A small toy robot needs 100,000 wheel centres a year, each joining a gearmotor shaft to a rubbery tyre; distances run outward along the axis from the wheel's inner face. The shaft is 3 mm across, 2.5 mm over its flat, and reaches 7 mm in, while a fixed acetal sleeve around it, about 9.6 mm outside and with a bore that widens from 6.9 mm at the wheel's inner face to 7.06 mm at the sleeve's end, reaches 6.2 mm in and must carry the wheel when a child's lean puts 74 N on the tyre's middle. The tyre is 10.5 mm wide with a 34.1 mm bore and a central groove 3 mm wide and 0.8 mm deep, and the motor turns at 68 rpm and stalls at 37 mN·m, indoors among dust and hair. The motor sits under a foam pad, with 0.7 mm of room to rise.

The wheel has to run on the sleeve under load, yet be driven by the shaft. So the hub has a 6.6 mm journal inside the sleeve, drafted like the sleeve's bore, with 0.3 mm play on diameter all along. Under load the motor yields on its foam until the journal has taken up the 0.15 mm on its side and bears on the sleeve. At 74 N the mean pressure is 74/(6.6 × 6.2) = 1.8 MPa, with more near the sleeve's outer end, and ABS on acetal is a pair of unlike plastics that slides well.

The journal's D-shaped bore is 7 mm deep. Three crush ribs stand 0.1 mm into the shaft's space, so the press fit tolerates moulding scatter. At stall the flat takes about 50 N on one half, some 6 MPa.

The rim is 35 mm across and stretches the tyre by 0.9 mm. A bead 0.8 mm high keys into its groove. The mould parts on the bead's crest, so there is no undercut. A 1.6 mm web closes the outer face, and six ribs behind it stiffen it.

CAD program (build123d, mm):

```python
"""Hub."""

import math
from build123d import *

WEB = 1.6  # thickness of the web and the rim
DRAFT = 0.75  # degrees
SLOPE = math.tan(math.radians(DRAFT))
CRUSH, CRUSH_D = 0.1, 0.8  # how far crush ribs stand into what they grip, and their width
WHEEL_W = 10.5
WHEEL_X = 36.3
RIM_R = 17.5
BEAD_H = 0.8
BEAD_W = 3
HUB_D = 6.6
SPOKES = 6
SLEEVE_D = 9.6
MOTOR_X = 33.3
SHAFT_D = 3
SHAFT_FLAT = 2.5
SHAFT_L = 10
UP = (0, 0, 1)
ON = (Align.CENTER, Align.CENTER, Align.MIN)
CUT = Mode.SUBTRACT


def pairs(points):
    """Each point and its mirror image across the middle plane."""
    return [(side * p[0], *p[1:]) for p in points for side in (1, -1)]


def pins(tips, d, length, way, mode=Mode.ADD):
    """Bosses or cored holes, d across at their tips, that widen by the draft along way."""
    with Locations(*[Plane(tip, z_dir=way) for tip in tips]):
        Cone(d / 2, d / 2 + length * SLOPE, length, align=ON, mode=mode)


def crush_ribs(starts, length, way):
    with Locations(*[Plane(start, z_dir=way) for start in starts]):
        Cylinder(CRUSH_D / 2, length, align=ON)


def slab(x, y, z, way=None):
    """A box between these limits; with way, it has them at one end and widens by the draft along way."""
    spans = [sorted(span) for span in (x, y, z)]
    if way is None:
        return Solid.make_box(*(b - a for a, b in spans), Plane(tuple(a for a, b in spans)))
    k = [abs(v) for v in way].index(1)
    (u0, u1), (v0, v1) = spans[(k + 1) % 3], spans[(k + 2) % 3]
    ends = []
    for at, g in zip(spans[k][::way[k]], (0, (spans[k][1] - spans[k][0]) * SLOPE)):
        corners = [(at, u, v) for u, v in ((u0 - g, v0 - g), (u1 + g, v0 - g), (u1 + g, v1 + g), (u0 - g, v1 + g))]
        ends.append(Wire.make_polygon([c[-k:] + c[:-k] for c in corners]))
    return Solid.make_loft(ends, ruled=True)


def about(middle, width):
    return middle - width / 2, middle + width / 2


face, mid = WHEEL_W - 0.4, WHEEL_W / 2
web, lean = face - 1 - WEB, (mid - BEAD_W / 2) * SLOPE
flat, deep, sunk = SHAFT_FLAT - SHAFT_D / 2, MOTOR_X + SHAFT_L - WHEEL_X, CRUSH_D / 2 - CRUSH
with BuildPart() as hub:
    with BuildSketch(Plane.XZ):
        with BuildLine():
            Polyline((0, web + WEB), (RIM_R - 3.2, web + WEB), (RIM_R - 2.2, face), (RIM_R - lean, face), (RIM_R, mid + BEAD_W / 2),
                     (RIM_R + BEAD_H, mid + BEAD_W / 2 - BEAD_H), (RIM_R + BEAD_H, mid - BEAD_W / 2 + BEAD_H), (RIM_R, mid - BEAD_W / 2),
                     (RIM_R - lean, 0.4), (RIM_R - WEB, 0.4), (RIM_R - WEB - 0.2, web), (HUB_D + 1, web), (0, web - 1.4), close=True)
        make_face()
    revolve(axis=Axis.Z)
    pins([(0, 0, 0)], HUB_D, web, UP)  # journal
    add([slab((SLEEVE_D / 2 + 1, RIM_R - 1), about(0, 1), (web - 3, web), UP).rotate(Axis.Z, 360 * k / SPOKES) for k in range(SPOKES)])
    with BuildSketch():  # D bore for the N20's 3 mm shaft
        Circle(SHAFT_D / 2)
        with Locations((0, flat)):
            Rectangle(SHAFT_D, SHAFT_D, align=(Align.CENTER, Align.MIN), mode=CUT)
    extrude(amount=deep, mode=CUT)
    crush_ribs([(0, flat + sunk, 0), *pairs([((SHAFT_D / 2 + sunk) * math.cos(math.pi / 6), -(SHAFT_D / 2 + sunk) / 2, 0)])], deep, UP)
    Cone(SHAFT_D / 2 + 0.3, SHAFT_D / 2 - 0.6, 0.9, align=ON, mode=CUT)

result = hub.part
```
